- Job: lower frame of a small folding quadcopter; it carries four arms, the flight board and three lamps. 200,000 a year.
- Datum: ground z 0, rotors' centre x 0, y 0, nose −y.
- Upper shell meets it at z 24.3, belly cover at z 16.4. The belly cover's two 1.5 mm pegs enter it at (±25.6, −30). Plan: y −77.5 to 57.5, 57 wide at the shoulders.
- Arm pivots: (±49.8, −56.8) and (±40.2, 47.8). Hub bore 5.7 at its narrow top, hub from z 17.5 to 28.1. Arms are 10 wide; open, they point 25° ahead (front) and 32° behind (rear) abeam, and fold 120° toward each other between stops.
- Each arm's detent spring has a 2.15 eye, 10.2 inboard of the pivot.
- The upper shell's 3.5 mm bosses reach z 23.3 at the pivots and z 17.3 at (±29.8, −46) and (±21.5, 36), for 1.7 mm screws from below.
- Flight board: 30 × 52, centre y −12, underside z 21; 1.6 mm holes at (±12.3, −35.3) and (±12.3, 11.3), of which (12.3, −35.3) and (−12.3, 11.3) take 1.4 mm screws; its switch takes 1.6 N at y −4.5.
- Battery contact plate: 12 × 1.5 at y −1, top z 16.4; 10 N along y.
- Battery: 27.2 wide, z 5.6 to 16.1; it slides in toward −y under this part and stops with its front at y 1.5.
- Camera and tilt servo lie in the belly cover, in seats open upward, and this part keeps them down: a 4.6 mm trunnion at x −9 to −7 on the axis y −62, z 11.8; the servo at x 9.2 to 21, y −65.1 to −51.6, top z 14.9.
- Lamps: 3 mm, at (0, −66.9) and (±18, −57), z 25.85.
- Load: 10 N at a rotor, 41 from its pivot.

The arms set the strength here, and everything else needs a place on one light tray. I mould it in ABS with 0.9 mm walls, parted at the seam, with 3° of draft outside.

Each pivot is a hollow post, 5.5 mm at the top, which leaves 0.2 mm of play in the hub. It is cored from both ends and keeps a 1 mm web for the screw. The load puts 10 × 41 = 410 N·mm on a root section of 15 mm³, or 27 MPa. A raised face at z 17.5 carries the hub.

The slot in each stub ends at the two stops, and buttresses back both ends. Beside each post stands a 2 mm pin with two gussets for the detent spring.

The board rests on four feet, and a cross rib under the switch's edge takes the finger's force. Two flared forks hold the contact plate with 0.1 mm of play on each face. Three floor windows save mass and let leads through.

CAD program (CadQuery, mm):

```python
"""Lower shell."""

import math
import cadquery as cq

WALL, STOUT_WALL = 0.9, 1.1  # ABS: shells; arms
DRAFT = 3  # outer walls of the body, degrees
SEAM = 24.3  # upper shell on lower shell
TRAY_Z = 16.4  # lower shell on belly cover
FLOOR = TRAY_Z + WALL
SMALL_PILOT = 1.05
LARGE_CLEAR = 1.85
LARGE_HEAD = 3.6
SMALL_BOSS, LARGE_BOSS = 3.0, 3.5
PLAN = [(0, -77.5, 60), (16, -75, 12), (26.5, -64, 12), (28.5, -45, 60), (28.5, -23, 4), (21.5, -15, 6), (21.5, 10, 80), (18, 53, 6), (12.5, 57.5, 6)]
CHIN_Y, CHIN_SLOPE = -68.5, 35
BODY_SCREWS = [(29.8, -46), (21.5, 36)]
BELLY_PEG = (25.6, -30)
TRAY_WINDOWS = [(7.8, -67.6, -45), (22, -56, -45), (24.5, -50.5, -37.2), (23.5, -32.9, -21), (19.2, -26, -3.5), (10, 1.5, 20), (12, 14.5, 53)]  # half width, from, to
FOLD = 120
STUB_TOP = 30.3
FRONT = dict(rotor=(77, -69.5), angle=-25, length=30, way=1,
             stub=[(-31, -16, 2), (-2, -10.5, 20), (5.5, -9, 3), (9.5, -5.5, 3), (9.5, 5.5, 3), (5.5, 8.5, 3), (-17.5, 9, 12), (-35, 15, 2)])
REAR = dict(rotor=(75, 69.5), angle=32, length=41, way=-1,
            stub=[(-43, -16, 2), (-34.5, -16, 2), (-29, -9.5, 12), (10, -9, 3), (10, 5.5, 3), (5, 8.5, 3), (-32, 10, 2)])
POST_D = 5.6
POST_TOP = 28.1
POST_WEB = 23.3
HUB_D = 8.8
STOP_X, STOP_CHEEK, STOP_TONGUE = 5.4, (4.7, 14), 2  # along the arm: buttress of the open stop, cheek of the folded one
DETENT_PIN_X = -10.2
DETENT_PIN_D = 2
DETENT_PIN_TOP = 29.2
ARM_TOP = 24
BEAM_W = 10
BOARD_HOLE = 1.6
FLIGHT_BOARD, FLIGHT_Y, FLIGHT_Z = (30, 52), -12, 21
FLIGHT_SCREWS, FLIGHT_PEGS = [(12.3, -23.3), (-12.3, 23.3)], [(-12.3, -23.3), (12.3, 23.3)]
PLUG_BEAM_Y = -34.2
BUTTON_Y = -4.5
LAMPS, LAMP_Z = [(0, -66.9), (18, -57), (-18, -57)], 25.8
TILT_Y = -62
TILT_Z = 11.8
TRUNNION_D = 4.6
SERVO_X = 9.2
SERVO = (11.8, 13.5, 6.2)
PACK_Y0 = 1.5
PACK_STOP_X = 10.5
PACK_STOP_Z = 7
CONTACT_Y = -1
CONTACT_PLATE = (12, 1.5)
FORK_X, FORK_W, FORK_T, FORK_TIP, FORK_PLAY, FORK_FLARE = 4.2, 1.8, 1.3, 13.9, 0.1, 8  # the lower shell's forks over the contact's plate; their flare in degrees


def lean(height, draft):
    return abs(height) * math.tan(math.radians(draft))


def mirrored(points):
    return [(side * x, y) for x, y in points for side in (1, -1)]


def both_sides(half):
    return half + [(-x, y, r) for x, y, r in half[::-1] if x]


def oblong(x0, x1, y0, y1, r):
    return [(x0, y0, r), (x1, y0, r), (x1, y1, r), (x0, y1, r)]


def group(solids):
    """Several solids on one workplane."""
    return cq.Workplane().newObject(solids)


def outline(corners, z=0.0, inset=0.0):
    """The closed wire through corners (x, y, radius), listed counter-clockwise, moved in by inset."""
    sketch = cq.Workplane("XY", origin=(0, 0, z))
    for k, (x, y, r) in enumerate(corners):
        here = cq.Vector(x, y, 0)
        come = (here - cq.Vector(*corners[k - 1][:2], 0)).normalized()
        go = (cq.Vector(*corners[(k + 1) % len(corners)][:2], 0) - here).normalized()
        hand = math.copysign(1, come.cross(go).z)
        left_in, left_out = cq.Vector(-come.y, come.x, 0), cq.Vector(-go.y, go.x, 0)
        mitre = (left_in + left_out) * (1 / (1 + come.dot(go)))
        r = max(r - hand * inset, 0.2)
        centre = here + mitre * (inset + hand * r)
        start, middle, end = [(centre - way * (hand * r)).toTuple()[:2] for way in (left_in, mitre.normalized(), left_out)]
        sketch = sketch.lineTo(*start) if k else sketch.moveTo(*start)
        sketch = sketch.threePointArc(middle, end)
    return sketch.close()


def drawn(sketch, z0, z1, draft):
    """A sketch that lies at z0, drawn up or down to z1 and leaning in by the draft."""
    solid = sketch.extrude(abs(z1 - z0), taper=draft).val()
    return solid if z1 > z0 else solid.mirror("XY", (0, 0, z0))


def prism(corners, z0, z1, draft=0.0, inset=0.0):
    return drawn(outline(corners, z0, inset), z0, z1, draft)


def rib(x0, x1, y0, y1, root, tip, draft=0.6):
    """A rib, pad or pocket: its sizes hold at the tip, and it grows toward the root."""
    grown = 2 * lean(tip - root, draft)
    sketch = cq.Workplane("XY", origin=((x0 + x1) / 2, (y0 + y1) / 2, root)).rect(abs(x1 - x0) + grown, abs(y1 - y0) + grown)
    return drawn(sketch, root, tip, draft)


def cone(x, y, d0, z0, d1, z1):
    (z0, d0), (z1, d1) = sorted([(z0, d0), (z1, d1)])
    solid = cq.Solid.makeCylinder(d0 / 2, z1 - z0) if d0 == d1 else cq.Solid.makeCone(d0 / 2, d1 / 2, z1 - z0)
    return solid.moved(cq.Location((x, y, z0), (0, 0, 1), 90))


def peg(x, y, d, root, tip, draft=0.6):
    """A boss, pin or cored hole: d holds at the tip, and it grows toward the root."""
    return cone(x, y, d + 2 * lean(tip - root, draft), root, d, tip)


def mouth(x, y, d, z, way, size=0.3):
    """The lead-in of a hole that opens at z and runs that way."""
    return cone(x, y, d + 2 * size + 0.2, z - way * 0.1, d - 0.2, z + way * (size + 0.1))


def pilot(x, y, d, z, end):
    return [peg(x, y, d, z, end), mouth(x, y, d, z, math.copysign(1, end - z), 0.2)]


def beyond(origin, normal, offset=0.0):
    """All that lies on the normal's side of a plane."""
    plane = cq.Plane(origin, None, normal)
    return cq.Workplane(plane).workplane(offset=offset).box(400, 400, 400, centered=(True, True, False)).val()


def pivot(arm):
    """An arm's frame: at its pivot, with x toward its rotor."""
    heading = math.radians(arm["angle"])
    x, y = arm["rotor"][0] - arm["length"] * math.cos(heading), arm["rotor"][1] - arm["length"] * math.sin(heading)
    return cq.Location((x, y, 0), (0, 0, 1), arm["angle"])


def at_pivots(feature):
    """What feature(arm) gives, at all four pivots."""
    left = [solid.moved(pivot(arm)) for arm in (FRONT, REAR) for solid in feature(arm)]
    return group(left + [solid.mirror("YZ") for solid in left])


def tray_body(inset=0.0, z1=SEAM):
    """The lower shell as a solid, or what lies that far inside it."""
    wider = inset - lean(z1 - SEAM, DRAFT)
    chin = beyond((0, CHIN_Y, TRAY_Z), (0, lean(1, CHIN_SLOPE), 1), inset)
    return (
        cq.Workplane(obj=prism(both_sides(PLAN), z1, TRAY_Z + inset, DRAFT, wider))
        .intersect(chin)
        .union(at_pivots(lambda arm: [prism(arm["stub"], z1, TRAY_Z + inset, DRAFT, wider)]))
    )


def arm_slot(arm):
    """What the arm sweeps between its two stops."""
    half, reach, way = BEAM_W / 2 + 0.03, 17, arm["way"]

    def turned(x, y, angle):
        a = math.radians(angle)
        return x * math.cos(a) - y * math.sin(a), way * (x * math.sin(a) + y * math.cos(a))

    corners = [turned(0, -half, 0), turned(reach, -half, 0), turned(reach + 4, 0, FOLD / 2), turned(reach, half, FOLD), turned(0, half, FOLD)]
    return [cq.Workplane("XY", origin=(0, 0, FLOOR)).polyline(corners[::way]).close().extrude(SEAM + 1 - FLOOR).val()]


def stop_buttresses(arm):
    """Back the slot's two ends, on which the arm stops. One leans on the upper shell's corner by a tongue, the other on the detent's pin."""
    side, root, tip, way = BEAM_W / 2 + 0.1, FLOOR - 0.3, ARM_TOP - 0.2, arm["way"]
    inside = prism(arm["stub"], SEAM, TRAY_Z, DRAFT, WALL / 2)
    corner = rib(STOP_X, 2 * STOP_X, -way * side, -way * 2 * side, root, tip)
    cheek = rib(*STOP_CHEEK, way * side, way * (side + STOUT_WALL), root, tip).rotate((0, 0, 0), (0, 0, 1), way * FOLD)
    tongue = rib(STOP_X + 0.1, 2 * STOP_X, -way * (side + 0.1), -way * 2 * side, tip - 1, SEAM + STOP_TONGUE).intersect(
        prism(arm["stub"], tip - 1, STUB_TOP, 2 * DRAFT, WALL - 0.08))
    web = rib(0, 3.2, -WALL / 2, WALL / 2, root, tip).moved(cq.Location((DETENT_PIN_X, 0, 0), (0, 0, 1), way * (FOLD - 90)))
    return [corner.intersect(inside), cheek.intersect(inside), tongue, web]


def detent_pin(arm):
    root, shoulder, tip = FLOOR - 0.3, ARM_TOP + 0.1, DETENT_PIN_TOP - 0.6
    gusset = rib(-6.5, 0, -WALL / 2, WALL / 2, root, shoulder - 0.5).intersect(beyond((0, 0, ARM_TOP), (1, 0, -1)))
    return [peg(DETENT_PIN_X, 0, 3, root, shoulder), peg(DETENT_PIN_X, 0, DETENT_PIN_D, shoulder, tip), cone(DETENT_PIN_X, 0, DETENT_PIN_D, tip, DETENT_PIN_D - 0.7, DETENT_PIN_TOP),
            *[gusset.moved(cq.Location((DETENT_PIN_X, 0, 0), (0, 0, 1), angle)) for angle in (0, 90 * arm["way"])]]


def board(spots):
    return [(x, y + FLIGHT_Y) for x, y in spots]


shell = (
    tray_body()
    .cut(tray_body(WALL, SEAM + 1))
    .cut(at_pivots(arm_slot))
    .union(at_pivots(stop_buttresses))
)

# Windows in the floor
for half, y0, y1 in TRAY_WINDOWS:
    shell = shell.cut(group([prism(oblong(-half, half, y0, y1, 2), TRAY_Z - 1, FLOOR + 0.5)]))

# Hollow pivot posts, each on a raised thrust face
shell = shell.union(at_pivots(lambda arm: [
    peg(0, 0, POST_D - 0.1, FLOOR - 0.3, POST_TOP - 0.3),
    cone(0, 0, POST_D - 0.1, POST_TOP - 0.3, POST_D - 0.5, POST_TOP),
    peg(0, 0, HUB_D, FLOOR - 0.3, FLOOR + 0.2, 0),
]))
shell = shell.cut(at_pivots(lambda arm: [
    peg(0, 0, LARGE_HEAD, TRAY_Z - 1, POST_WEB - 1),
    peg(0, 0, LARGE_BOSS + 0.15, POST_TOP + 1, POST_WEB),
    peg(0, 0, LARGE_CLEAR, POST_WEB - 2, POST_WEB + 1, 0),
]))

# The detent rings' pins, each with two gussets
shell = shell.union(at_pivots(detent_pin))

# Cups for the upper shell's bosses, and holes for the belly cover's pegs
for x, y in mirrored(BODY_SCREWS):
    shell = shell.union(group([peg(x, y, LARGE_BOSS + 0.2 + 2 * WALL, FLOOR - 0.3, FLOOR + 1)]))
    shell = shell.cut(group([cone(x, y, LARGE_BOSS + 0.1, FLOOR, LARGE_BOSS + 0.5, FLOOR + 1.5), peg(x, y, LARGE_CLEAR, TRAY_Z - 1, FLOOR + 1, 0)]))
shell = shell.cut(group([peg(x, y, 1.6, TRAY_Z - 1, FLOOR + 0.5, 0) for x, y in mirrored([BELLY_PEG])]))

# The flight board's four feet, a beam that takes the finger's force under its switch, and one under its plugs
plug_beam = rib(-BODY_SCREWS[0][0] - 4, BODY_SCREWS[0][0] + 4, PLUG_BEAM_Y, PLUG_BEAM_Y + WALL, FLOOR - 0.3, FLIGHT_Z - 0.6)
shell = shell.union(tray_body(WALL / 2, SEAM + 0.5).intersect(group([plug_beam])))
shell = shell.union(group([rib(-FLIGHT_BOARD[0] / 2, FLIGHT_BOARD[0] / 2, BUTTON_Y + 1.2, BUTTON_Y + 1.2 + WALL, FLOOR - 0.3, FLIGHT_Z - 0.1)]))
shell = shell.union(group([peg(x, y, SMALL_BOSS + 0.2, FLOOR - 0.3, FLIGHT_Z) for x, y in board(FLIGHT_SCREWS + FLIGHT_PEGS)]))
shell = shell.union(group([cone(x, y, BOARD_HOLE - 0.1, FLIGHT_Z, BOARD_HOLE - 0.4, FLIGHT_Z + 1.6) for x, y in board(FLIGHT_PEGS)]))
shell = shell.cut(group([hole for x, y in board(FLIGHT_SCREWS) for hole in pilot(x, y, SMALL_PILOT, FLIGHT_Z, TRAY_Z - 0.5)]))

# Saddles of the three lamps
for x, y in LAMPS:
    saddle = rib(x - 2.5, x + 2.5, y - 2.4, y - 1.1, FLOOR - 0.3, LAMP_Z)
    shell = shell.union(tray_body(WALL / 2, LAMP_Z + 1).intersect(group([saddle])))
    shell = shell.cut(cq.Workplane("XZ", origin=(x, y, LAMP_Z + 0.05)).circle(1.53).extrude(4))

# End stops of the battery
shell = shell.union(group([rib(x - 1.5, x + 1.5, PACK_Y0 - 1.7, PACK_Y0 - 0.1, TRAY_Z + 0.3, PACK_STOP_Z) for x in (-PACK_STOP_X, PACK_STOP_X)]))

# Two forks that hold the top of the battery contact while the pack is pushed on and pulled off
slot, end = CONTACT_PLATE[1] / 2 + FORK_PLAY, FORK_X + FORK_W
shell = shell.union(group([rib(side * FORK_X, side * end, CONTACT_Y - slot - FORK_T, CONTACT_Y + slot + FORK_T, TRAY_Z + 0.3, FORK_TIP) for side in (1, -1)]))
shell = shell.cut(group([rib(-end - 1, end + 1, CONTACT_Y - slot, CONTACT_Y + slot, FORK_TIP - 1, TRAY_Z, FORK_FLARE)]))

# Tabs that shut the trunnion's notch and hold the servo down
shell = shell.union(group([rib(-SERVO_X + 0.3, -SERVO_X + 0.3 + WALL, TILT_Y - 2, TILT_Y + 2, TRAY_Z + 0.3, TILT_Z + TRUNNION_D / 2 + 0.1)]))
for x in (SERVO_X + 2, SERVO_X + SERVO[0] - 3):
    shell = shell.union(group([rib(x, x + WALL, TILT_Y - 2, TILT_Y + 5.8, TRAY_Z + 0.3, TILT_Z + SERVO[2] / 2)]))

result = shell
```
